This crank turns the push and pull of an upright rod into the rocking of the shaft that drives an overlocker's needles.

Sizes are from the shaft's axis. The shaft is 7.96 mm across, with a flat 3.2 mm from the axis and 7.4 mm long that faces directly away from the rod's pin. The rod's eye works 12.5 mm from the axis on a bought shoulder screw: shoulder 5 × 6 mm, M4 thread 8 mm long. Between the rod's side and the end of a bronze bush there are 8.2 mm along the shaft. The crank runs against that bush and takes the shaft's end play.

It rocks 24 degrees each way, 1,300 times a minute. The rod pushes and pulls with up to 80 N, which puts 1 N·m on the shaft. There is lint and a little oil. The crank must come off for service. We need 60,000 a year.

The crank must hold its angle on the shaft and give the shoulder screw a firm thread. At 60,000 a year I sinter it in steel: the whole outline lies along the press, and only the bore, the thread and the cross hole are finished afterwards.

It is 8 mm thick. That takes the full M4 thread and leaves 0.1 mm of play on each side in the 8.2 mm space. The bore is reamed to 8 mm.

The heel has a radius of 8.5 mm, so an M4 set screw gets 4.5 mm of thread before it reaches the shaft. Its hole points directly away from the pin, onto the flat, which fixes the angle and lets the crank come off.

The pin end has a radius of 5 mm. This backs the whole 5 mm shoulder and leaves 3 mm of metal round the thread. At 80 N the two sides carry 80 / (2 × 3 × 8) = 1.7 MPa.

The model, in CadQuery:

```python
"""Needle crank."""

import math
import cadquery as cq

NEEDLE_CRANK = 12.5


def polar(radius, angle, x=0):
    a = math.radians(angle)
    return (x + radius * math.cos(a), radius * math.sin(a))


def hull(r0, r1, length):
    """Two circles on the x axis and the band between them."""
    a = math.degrees(math.acos((r0 - r1) / length))
    return (
        cq.Workplane("XY")
        .moveTo(*polar(r0, a))
        .threePointArc((-r0, 0), polar(r0, -a))
        .lineTo(*polar(r1, -a, length))
        .threePointArc((length + r1, 0), polar(r1, a, length))
        .close()
    )


def set_hole(d, z, reach):
    """For a set screw, from the bore out along -x."""
    return cq.Workplane("YZ").center(0, z).circle(d / 2).extrude(-reach)


length = NEEDLE_CRANK
bore = 8
eye = 10
hole = 4
thick = 8
screw = 4
skew = 0

result = (
    hull(bore / 2 + 4.5, eye / 2, length)
    .moveTo(0, 0)
    .circle(bore / 2)
    .moveTo(length, 0)
    .circle(hole / 2)
    .extrude(thick)
    .cut(set_hole(screw, thick / 2, 30).rotate((0, 0, 0), (0, 0, 1), skew))
)
```
